Two flat cables, each 1 × 8 mm, feed a motor across a robot's wrist joint. They coil in a fixed cup, and I need the turning core they wind on. The joint swings 120 degrees each way, and the cables mustn't bend tighter than 14 mm at their middle.

Count along the joint's axis from the wrist centre. The core passes a fixed stub with a 29 mm bore (30 to 50 mm) and a 25.6 mm hole in the cup's floor (50 to 53). The coil's chamber runs from 53 to 61.6. A round connector, 20 mm across, is potted in the core from 44 to 61, with the cables soldered to its outer end; the motor's plug comes up from inside.

The motor lies across the axis. The flat back of its stator, which is 40 mm square, is 9 mm in front of the centre, with a 32 mm round brake behind it. The core must turn with that motor and lift off without tools. Only coil drag loads it. 300 a year.

The bend limit sets the collar. At 28 mm across, the middle of the first cable lies at 14.5 mm. The collar is 8 mm high and keeps 0.3 mm from the chamber's floor and lid. A 50 degree window through it lets both cables in to the connector. But to reach it there, a flat cable would have to bend at 8 mm at best, not 14, so both are stripped to single cores where the window begins. The edge that these pass is rounded to 2 mm, as a sharp one could cut their insulation. They are potted in the window together with the ends of the flat cables, so that nothing flexes there. This is done before the part goes into its cup, or resin could run under the collar and lock it.

Below it a 25 mm neck passes the cup's hole with 0.3 mm all round and the stub with 2 mm. The bore is 20.2 mm for the connector, so the neck's wall is 2.4 mm.

To turn with the motor, the neck ends in two prongs that straddle the brake, 12 mm apart. Their flats stand 0.1 mm behind the stator's back, so one prong or the other is pushed whichever way the wrist turns. No screw is needed, and the core lifts straight off. The rest of the neck stops 27 mm from the centre, which leaves the motor's leads room to reach their plug.

A mould would need no slides, as the window is open toward the lid, and the prongs and curved relief toward the motor. But sintered in PA12 the core costs no tooling at all, which suits 300 a year.

The part in OpenSCAD (millimetres):

```openscad
// Cassette spool. It turns with the wrist: its neck passes the stub, and two prongs straddle the brake of motor 6, with flats that key on the stator's back.
// z = 0 lies on the stub's flange, 50 mm from the wrist centre, and the wrist's front, its nose, is toward -x.

$fn = 96;
eps = 0.01;

MOTOR_SEAT_T = 8;

UNIT_5_FRONT = 19;  // depths of flange front and flange back, from the output face
UNIT_6_BACK = 24.5;
OUTPUT_AT_5 = -28;  // the output face, along its axis
OUTPUT_AT_6 = 77.5;

SERVO_FRAME = 40;  // motor 6
SERVO_STATOR = 36;

STUB_FLANGE_T = 3;
RIBBON_TURNS = 2.25;
CUP_FLOOR = 3;
CUP_ROOM = 8.6;
SPOOL_D = 28;
SPOOL_NECK = 25;
SPOOL_PLAY = 0.3;
// its two prongs: apart, up to this far from the wrist centre, play
apart = 12;
root = 27;
play = 0.1;
SPOOL_WINDOW = 25;  // the half angle of the window for the flat cables
SPOOL_EDGE_R = 2;  // on the window's edge toward the nose, where the flat cables end and their single cores turn in, potted
LEAD_PLUG_D = 20;

MOTOR_SEAT_X = OUTPUT_AT_6 - UNIT_6_BACK - MOTOR_SEAT_T;
FORE_STUB_SEAT = UNIT_5_FRONT - OUTPUT_AT_5;

CUP_Y = FORE_STUB_SEAT + STUB_FLANGE_T;  // the cup lies on the stub's flange, which is z = 0 here
CUP_TOP = CUP_FLOOR + CUP_ROOM;
RIBBON_END = 360 * RIBBON_TURNS % 360 + SPOOL_WINDOW;  // the middle of the spool's window, from the top toward the nose

hole = LEAD_PLUG_D + 0.2;
brake = SERVO_FRAME - 8 + 2 * SPOOL_PLAY;
low = CUP_FLOOR + SPOOL_PLAY;
top = CUP_TOP - SPOOL_PLAY;
flat = MOTOR_SEAT_X - SERVO_STATOR - play;

function polar(r, angle) = [r * cos(angle), r * sin(angle)];

// The collar's outline, open at the window and rounded on the edge toward the nose
module collar() {
    r = SPOOL_D / 2;
    start = 90 + RIBBON_END + SPOOL_WINDOW;
    end = 450 + RIBBON_END - SPOOL_WINDOW;
    tangent = end - asin(SPOOL_EDGE_R / (r - SPOOL_EDGE_R));
    centre = polar(r - SPOOL_EDGE_R, tangent);
    steps = 24;
    polygon(concat(
        [[0, 0]],
        [for (i = [0:$fn]) polar(r, start + (tangent - start) * i / $fn)],
        [for (i = [1:steps]) centre + polar(SPOOL_EDGE_R, tangent + (end + 90 - tangent) * i / steps)]
    ));
}

// All but the two prongs
module fork() {
    difference() {
        circle(d = SPOOL_D);
        translate([-flat, -SPOOL_D / 2]) square([flat, SPOOL_D]);
    }
    square([SPOOL_D, apart], center = true);
}

difference() {
    // The round reaches in over the neck
    translate([0, 0, low]) {
        linear_extrude(top - low) collar();
        mirror([0, 0, 1]) cylinder(d = SPOOL_NECK, h = CUP_Y + low);
    }
    translate([0, 0, -CUP_Y - eps]) cylinder(d = hole, h = CUP_Y + top + 2 * eps);
    translate([0, 0, -CUP_Y - eps]) linear_extrude(root + eps) fork();
    translate([0, 0, -CUP_Y]) rotate([0, 90, 0]) cylinder(d = brake, h = 2 * SPOOL_NECK, center = true);
}
```
